Cover the power connection on top of a 750 W servo motor. Datum: the flat's centre line and the joint between frame and rear bracket; y rearward, x to the right seen from above with the rear uppermost.

Inside stand a live board tab, x = -8.7 to 2.7, y = -8 to -6.4, 7.5 mm high, and an earth screw at (6, -3.3), 3 mm high. The frame's opening below runs from x = -9.1 to 3.1 and y = -12 to 0. M2 threads wait at (8, 4) and (-13, -7). The rear bracket ends at y = 9, and the encoder cover goes on from y = 9.8; on it the encoder lead's outlet, 17 mm wide on the centre line, begins at y = 10.

The 5.7 mm lead carries a soft grommet, 4.8 mm long: an arch of 3.45 mm radius on a flat foot, its centre 4.15 mm above the seal. It sits at (-12.2, 6.4) and points rearward, 35° toward -x. Tugs and twists must stop there.

The seal is 1.5 mm sponge, squeezed to 1 mm. Height limit: 15 mm over the flat. IP55, 200 V; 20,000 a year.

Live metal at 200 V calls for an insulating, flame-retardant shell, and 20,000 a year pays for a mould. I use PBT-GF30 V0 with 1.4 mm walls, thinned to 0.8 mm round the grommet.

The body is 21 x 22 mm and stands 11.4 mm over the flat. Its ceiling clears the tab by 2.5 mm in the middle. The roof is bevelled at both sides and falls to the rear.

The hood is open below, so it drops over the grommet after soldering. Two 1.2 mm walls catch the grommet's ends against pull and push, and its flat-footed arch cannot turn. The seat's radius is 3.35 mm, which squeezes the grommet by 0.1 mm. The sides of the lead's mouth lean 3°, so the two mould halves shut on each other there and no slide is needed.

Each screw ear reaches 1 mm below the rim and stands on metal, which sets the sponge's squeeze.

The part in CadQuery (millimetres):

```python
"""Large power hood.

x is the brief's; y = 0 lies 15 mm ahead of the joint, and z = 0 is the rim, 1 mm over the flat.
"""

import math
import cadquery as cq


class Large:
    """750 W, 2.39 N m at 3,000 rpm, 4.4 A."""
    hood_high, hood_flat = 10.4, 13
    hood_screws, hood_ears = ((8, 19), (-13, 8)), (5.6, 1.6)
    hood_exit = (-10.5, 19)
    lead = 5.7


DRAFT = 1.2
CORE_DRAFT = 3
SPONGE_SET = 1
HOOD_WIDE, HOOD_LONG, HOOD_BEVEL, HOOD_FALL, HOOD_NOTCH = 21, 22, (4.5, 2.6), 3.4, (5.5, 16)
WALL = 1.4  # of the hoods
EXIT = 35  # degrees off the axis at which the leads leave, toward -x
HOOD_SNOUT, SNOUT_LONG, SNOUT_SLOPE, SHUT_OFF = 6.5, 14, 10, 3  # the last: the lean of a mouth's sides, where the mould's halves shut on each other
SLEEVE = 0.5
SLEEVE_LONG = 4.8
SNOUT_WALL = 0.8
SLEEVE_STOP = 1.2
SEAT_LONG = SLEEVE_LONG + 2 * SLEEVE_STOP


def polar(radius, angle):
    return radius * math.cos(math.radians(angle)), radius * math.sin(math.radians(angle))


def lean(depth, degrees=CORE_DRAFT):
    return depth * math.tan(math.radians(degrees))


EXIT_WAY = cq.Vector(*polar(1, 90 + EXIT), 0)


def lead_height(lead):
    return lead / 2 + SLEEVE + SNOUT_WALL


def hood_mouth(m):
    """Square to the lead, at the end of the snout."""
    origin = cq.Vector(*m.hood_exit, lead_height(m.lead)) + EXIT_WAY * HOOD_SNOUT
    return cq.Location(cq.Plane(origin, cq.Vector(0, 0, 1).cross(EXIT_WAY), EXIT_WAY))


def arch(m, radius, start, end, slope=SNOUT_SLOPE):
    """An arch round a lead, on a flat foot, between two depths behind the mouth, with draft on both ends"""
    high, (x, y) = lead_height(m.lead), polar(radius, slope)
    half = x + lean(high + y, slope)
    fall = lean(3 * high, DRAFT)
    ends = (
        cq.Workplane("YZ", origin=(-2 * high, 0, 0))
        .polyline([(-high, -end), (2 * high, fall - end), (2 * high, -fall - start), (-high, -start)])
        .close()
        .extrude(4 * high)
    )
    body = (
        cq.Workplane("XY", origin=(0, 0, -end))
        .moveTo(x, y)
        .threePointArc((0, radius), (-x, y))
        .lineTo(-half, -high)
        .lineTo(half, -high)
        .close()
        .extrude(end - start)
        .intersect(ends)
    )
    return cq.Workplane(obj=body.val().moved(hood_mouth(m)))


def lead_seat(m):
    """Open below, it drops over a grommet: its two walls take pull and push, and its flanks take twist"""
    return arch(m, m.lead / 2 + SLEEVE, SLEEVE_STOP, SLEEVE_STOP + SLEEVE_LONG).union(
        arch(m, m.lead / 2 + 0.05, -3, SEAT_LONG + 1, SHUT_OFF)
    )


def hood_plan(inset=0):
    half, (notch_x, notch_y) = HOOD_WIDE / 2 - inset, HOOD_NOTCH
    points = [
        (-half, inset),
        (half, inset),
        (half, notch_y - inset),
        (notch_x - inset, notch_y - inset),
        (notch_x - inset, HOOD_LONG - inset),
        (-half, HOOD_LONG - inset),
    ]
    return cq.Sketch().polygon(points + points[:1]).vertices().fillet(0.6 if inset else 1.3)


def hood_form(m, inset=0):
    """The hood's outside, or the room in it: a bevelled roof that falls to the rear."""
    half, top, (wide, drop) = HOOD_WIDE / 2, m.hood_high - inset, HOOD_BEVEL
    ridge = half - wide - inset / 4
    bevels = (
        cq.Workplane("XZ", origin=(0, HOOD_LONG, 0))
        .polyline([
            (-ridge - 2 * wide, 0),
            (ridge + 2 * wide, 0),
            (ridge + 2 * wide, top - 2 * drop),
            (ridge, top),
            (-ridge, top),
            (-ridge - 2 * wide, top - 2 * drop),
        ])
        .close()
        .extrude(2 * HOOD_LONG)
    )
    roof = (
        cq.Workplane("YZ", origin=(-HOOD_WIDE, 0, 0))
        .polyline([(0, 0), (HOOD_LONG, 0), (HOOD_LONG, top - HOOD_FALL), (m.hood_flat, top), (0, top)])
        .close()
        .extrude(2 * HOOD_WIDE)
    )
    form = (
        cq.Workplane("XY")
        .placeSketch(hood_plan(inset))
        .extrude(top, taper=DRAFT)
        .intersect(bevels)
        .intersect(roof)
    )
    if inset:
        behind_exit = cq.Plane(
            cq.Vector(*m.hood_exit, 0) - EXIT_WAY * 2,
            cq.Vector(0, 0, 1).cross(EXIT_WAY),
            EXIT_WAY + cq.Vector(0, 0, lean(1)),
        )
        return form.cut(cq.Workplane(behind_exit).rect(100, 100).extrude(50))
    return form.edges().filter(lambda e: e.BoundingBox().zmin > 1).fillet(0.6)


def hood_room(m):
    return hood_form(m, WALL).union(arch(m, m.lead / 2 + SLEEVE, SEAT_LONG, SNOUT_LONG - 1, 2))


def hood_ear(x, y, z=0):
    ear = cq.Sketch().rect(8.8, 6.4).vertices().fillet(2)
    return cq.Workplane("XY", origin=(x - math.copysign(2, x), y - 0.5, z)).placeSketch(ear)


def hood_shell(m):
    hood = hood_form(m).union(arch(m, lead_height(m.lead), 0, SNOUT_LONG))
    gasket = cq.Workplane("XY", origin=(0, 0, -SPONGE_SET)).placeSketch(hood_plan()).extrude(SPONGE_SET)
    for (x, y), high in zip(m.hood_screws, m.hood_ears):
        hood = hood.union(hood_ear(x, y).extrude(high, taper=DRAFT))
        # the ear stands on the body, and so sets the gasket's squeeze
        hood = hood.union(hood_ear(x, y, -SPONGE_SET).extrude(SPONGE_SET).cut(gasket))
        hood = hood.cut(
            cq.Workplane("XY", origin=(x, y, -SPONGE_SET)).circle(2.3 / 2).extrude(high + SPONGE_SET)
        )
    return hood.cut(hood_room(m))


result = hood_shell(Large).cut(lead_seat(Large))
```
